This part closes the far end of a screw-driven slide on a climbing robot: it holds two guide rods and takes the screw's thrust. The origin is the screw's axis on the face toward the motor; depths run outward from there.

- Guide rods, 12 mm, 40 mm either side of the axis. They end at depth 5, tapped M5.
- Thrust bearing 51100 (24 mm outside): its fixed washer rests at depth 2 and brings 850 N outward.
- Bearing 608 (22 × 7) lies at depth 4 to 11. A 10 mm collar, stepped to 8, turns through both.
- Base plate: 22 mm to one side of the axis, two M5 screws, 54 mm either side, at depth 6.
- Cover strip on the opposite side, also 22 mm off: two M3 screws, 8 mm either side.
- Hanger: on one end face, 63 mm from the axis, one M5 screw at depth 6.
- 80 a year; sawdust and rain.

Rod spacing and bearing seats have to agree, so I mill the block from 6061-T6 and cut the rod seats and the thrust floor in one set-up. It measures 126 × 44 × 12 mm, which meets base, strip and hanger directly.

The two bearings lie on either side of a 2 mm rib with a 15 mm bore. The thrust washer sits in a 25 mm recess, 2 mm deep, with room to centre itself. The 608 is pressed into a 21.98 mm seat from outside. Shear in the rib where that seat ends is 850/(π × 22 × 2) = 6 MPa.

The rods enter 5 mm deep, and countersunk M5 screws draw them in from the outer face. Pockets 9 mm deep lighten the inner side and leave a 3 mm skin; their 3.5 mm corners suit a 6 mm cutter. Solid metal stays round every thread. Two shallow slits, 1 mm deep, mark the outer face.

CAD program (CadQuery, mm):

```python
"""Bearing block."""

import cadquery as cq

PITCH = {3: 0.5, 4: 0.7, 5: 0.8, 6: 1.0}
CLEAR = {3: 3.4, 4: 4.5, 5: 5.5, 6: 6.6}
LEAD_IN = 0.4  # chamfer at bores and seats
PRESS = 0.02
BLOCK_W = 44
BLOCK_H = 126
BEARING_BLOCK_T = 12
BLOCK_SCREW = 54
GUIDE_D, GUIDE_Z, GUIDE_SEAT = 12, 40, (4, 5)
SLIT = (14, 2.6, 1)  # length, width and depth, in the bearing block's outer face
SCREW_BEARING = (8, 22, 7)  # 608: it steadies the screw's end
THRUST_BALL_BEARING_OD = 24
THRUST_SEAT, THRUST_RIB, RIB_BORE = 2, 2, 15  # the two bearings lie on either side of a rib
STRIP_SCREW = 8

t = BEARING_BLOCK_T


def tapped(body, side, points, d, depth):
    """A blind thread, drilled three pitches deeper."""
    for diameter, deep in ((d, depth), (d - PITCH[d], depth + 3 * PITCH[d])):
        body = body.faces(side).workplane(origin=(0, 0, t / 2)).pushPoints(points).hole(diameter, deep)
    return body


def countersunk(body, points, d, depth):
    """For an ISO 10642 head."""
    return (
        body.faces("<Z").workplane(origin=(0, 0, 0))
        .pushPoints(points)
        .cskHole(CLEAR[d], 2 * 1.12 * d, 90, depth)
    )


# Its outer face lies on z = 0; x is across the slide, y away from the base.
block = cq.Workplane("XY").rect(BLOCK_H, BLOCK_W).extrude(t).edges("|Z").fillet(2)
for x, y, length, width in [(23, 0, 14, 38), (46, 14, 28, 10), (40.5, -14, 17, 10)]:
    pockets = (
        cq.Workplane("XY", origin=(0, 0, 3))
        .pushPoints([(-x, y), (x, y)])
        .rect(length, width)
        .extrude(t)
        .edges("|Z")
        .fillet(3.5)
    )
    block = block.cut(pockets)

guides = [(-GUIDE_Z, 0), (GUIDE_Z, 0)]
block = tapped(block, ">Y", [(-STRIP_SCREW, 0), (STRIP_SCREW, 0)], 3, 6)
block = countersunk(block, guides, 5, t)
block = tapped(block, "<Y", [(-BLOCK_SCREW, 0), (BLOCK_SCREW, 0)], 5, 13)
block = tapped(block, ">X", [(0, 0)], 5, 13)

# the screw's bearing, the rib and the thrust bearing's seat
bearing_r = (SCREW_BEARING[1] - PRESS) / 2
thrust_r = (THRUST_BALL_BEARING_OD + 1) / 2
rib_z = t - THRUST_SEAT - THRUST_RIB
bore = (
    cq.Workplane("XZ")
    .polyline([
        (0, 0),
        (bearing_r + LEAD_IN, 0),
        (bearing_r, LEAD_IN),
        (bearing_r, rib_z),
        (RIB_BORE / 2, rib_z),
        (RIB_BORE / 2, t - THRUST_SEAT),
        (thrust_r, t - THRUST_SEAT),
        (thrust_r, t - LEAD_IN),
        (thrust_r + LEAD_IN, t),
        (0, t),
    ])
    .close()
    .revolve(360, (0, 0, 0), (0, 1, 0))
)
block = block.cut(bore)

block = (
    block.faces(">Z").workplane(origin=(0, 0, t))
    .pushPoints(guides)
    .cskHole(GUIDE_D, GUIDE_D + 2 * LEAD_IN, 90, GUIDE_SEAT[1])
)

# the slits beside the rods' screws are only shallow
slits = (
    cq.Workplane("XY")
    .pushPoints([(s * (GUIDE_Z + 14), 0) for s in (-1, 1)])
    .slot2D(*SLIT[:2])
    .extrude(SLIT[2])
)

result = block.cut(slits)
```
